This is the last piece that the melt passes in a pellet printer. It lays beads about 5 mm wide, and is changed when worn.

- Datum: the lower end face of the nozzle body.
- Body: M16 x 2 thread, 17 mm deep, then a 14 mm pocket with a flat floor 23 mm deep. The melt arrives through a 10 mm bore in that floor.
- The joint must seal on the floor, so that no melt stands in the thread.
- A heater 54 mm across ends level with the body. The tip must keep it at least 12 mm above the print.
- Melt at 200 bar; the nozzle's heater reaches 350 °C.
- Changed hot, with an ordinary spanner.
- Ten a year, besides spares.

The seal decides the shape. A 13.4 mm nose runs past the thread and presses on the pocket's floor, 23 mm in. The hexagon stops 0.5 mm short of the body, so that it can't take the force from the nose.

The 10 mm bore carries on from the body without a ledge. A drill's point leads it into a 4 mm outlet, which lays a slightly wider bead when pressed flat. The outlet is straight for about 8 mm.

The weakest wall is at the thread's relief: 13 mm outside, 10 mm inside. Hoop stress at its bore, by the thick-wall formula, is 20 x (6.5² + 5²) / (6.5² - 5²) = 78 MPa, low for 42CrMo4 even when hot.

The tip stands out 16 mm, and ends in a cone with a 7 mm face that smooths the bead. Turning from 19 mm hexagon bar gives the spanner flats for nothing: first the thread and the 10 mm bore, then the cone, with the tip screwed into a tapped holder, as 5.5 mm of hexagon is too short a grip for turning the thread.

The model, in build123d:

```python
"""Nozzle tip. The body's end is z = 0."""

from build123d import *

DRILL_POINT = 0.3  # height of a 118 degree point, in diameters
CLAMP_GAP = 0.5
RELIEF_W = 4
RELIEF_DEPTH = 1.5
MELT_BORE = 10
TIP_AF = 19
TIP_HEX = 6
TIP_CONE = 10
ORIFICE = 4
TIP_THREAD = 14
TIP_NOSE = 13.4
TIP_POCKET = (14, 23)


def on_z(z, points, way=1):
    """Seats at (x, y) on a face that looks along z."""
    return [Location(Plane((x, y, z), z_dir=(0, 0, way))) for x, y in points]


def bore(seats, diameter, depth):
    with Locations(*seats):
        Cylinder(diameter / 2, depth, align=(Align.CENTER, Align.CENTER, Align.MAX), mode=Mode.SUBTRACT)


def cone(seats, diameter, depth):
    with Locations(*seats):
        Cone(0, diameter / 2, depth, align=(Align.CENTER, Align.CENTER, Align.MAX), mode=Mode.SUBTRACT)


def drilled(seats, diameter, depth):
    """A blind hole that ends in the drill's point."""
    bore(seats, diameter, depth)
    cone([seat * Pos(Z=-depth) for seat in seats], diameter, DRILL_POINT * diameter)


def outline(points, plane=Plane.XZ):
    """A closed sketch; on Plane.XZ it is the half section (radius, z) of a turned piece."""
    with BuildSketch(plane) as sketch:
        with BuildLine():
            Polyline(*points, close=True)
        make_face()
    return sketch.sketch


def stud(diameter, shoulder, end):
    """The half section of an outside thread from its shoulder to its end, with relief and chamfer."""
    way, r = (1 if end > shoulder else -1), diameter / 2
    return [(r - RELIEF_DEPTH, shoulder), (r - RELIEF_DEPTH, shoulder + way * RELIEF_W), (r, shoulder + way * RELIEF_W), (r, end - way * RELIEF_DEPTH), (r - RELIEF_DEPTH, end)]


end, nose = -TIP_HEX - TIP_CONE, TIP_POCKET[1]
with BuildPart() as tip:
    revolve(outline([(0, end), (3.5, end), (TIP_AF / 2 - 0.5, -TIP_HEX), (TIP_AF, -TIP_HEX), (TIP_AF, -CLAMP_GAP), *stud(16, -CLAMP_GAP, TIP_THREAD)[:-1],
                     (TIP_NOSE / 2, TIP_THREAD), (TIP_NOSE / 2, nose), (0, nose)]), Axis.Z)
    with BuildSketch():
        RegularPolygon(TIP_AF / 2, 6, major_radius=False)
    extrude(amount=nose, both=True, mode=Mode.INTERSECT)
    drilled(on_z(nose, [(0, 0)]), MELT_BORE, nose + TIP_HEX)
    bore(on_z(end, [(0, 0)], -1), ORIFICE, TIP_CONE)

result = tip.part
```
